- Joins each end of a flexible bumper strip to a hinge.
- Datum: the strip's end, at its mid-height.
- Strip: spring steel, 2 mm thick and 100 mm high, straight for the first 165 mm. It has four 6.6 mm holes, 30 and 55 mm from the end, 25 mm above and below the middle.
- Hinge: an upright steel sleeve, 20 mm outside and 83 mm long, on the strip's inner side. Its axis is 8 mm from the strip's end and should lie close to the strip.
- Load: the vehicle pushing against a wall with 544 N, all of it on one end, along the strip.
- The strip gets damaged in use and must be replaceable.
- 600 a year, used indoors.

Since the strip is straight here, a flat leaf will lie on it without bending. It is laser-cut from 4 mm S235, 70 mm long, with four 6.6 mm holes for M6 screws, so a bent strip can be changed.

The leaf is 83 mm high, the same as the hinge sleeve, which is welded along its full length. The first screws are 30 mm from the end, which leaves about 6 mm between their nuts and the sleeve.

The push acts on the hinge axis, 12 mm from the middle of the leaf, and so bends it, most at the first holes: 544 × 12 / (69.8 × 4² / 6) = 35 MPa. The corners are rounded to 3 mm.

The part in CadQuery (millimetres):

```python
"""Bumper bracket. The leaf of the hinge at each end of the strip."""

import cadquery as cq

SIDES = (-1, 1)  # below, above the strip's middle
CLEAR = {3: 3.4, 4: 4.5, 5: 5.5, 6: 6.6, 8: 9, 10: 11, 12: 13}  # clearance holes; tapped holes are drawn at the thread's size
BAND_T = 2
BAND_SCREWS = (30, 55)
SCREW_RISE = 25
KNUCKLE_L = 83
LEAF_T = 4
LEAF_L = 70

BAND_HOLES = [(run, s * SCREW_RISE) for run in BAND_SCREWS for s in SIDES]  # x runs forward along the strip, z outward

result = (
    cq.Workplane("XY", origin=(0, 0, -BAND_T - LEAF_T))
    .center(LEAF_L / 2, 0)
    .rect(LEAF_L, KNUCKLE_L)
    .extrude(LEAF_T)
    .edges("|Z")
    .fillet(3)
    .faces(">Z")
    .workplane(origin=(0, 0, 0))
    .pushPoints(BAND_HOLES)
    .hole(CLEAR[6])
)
```
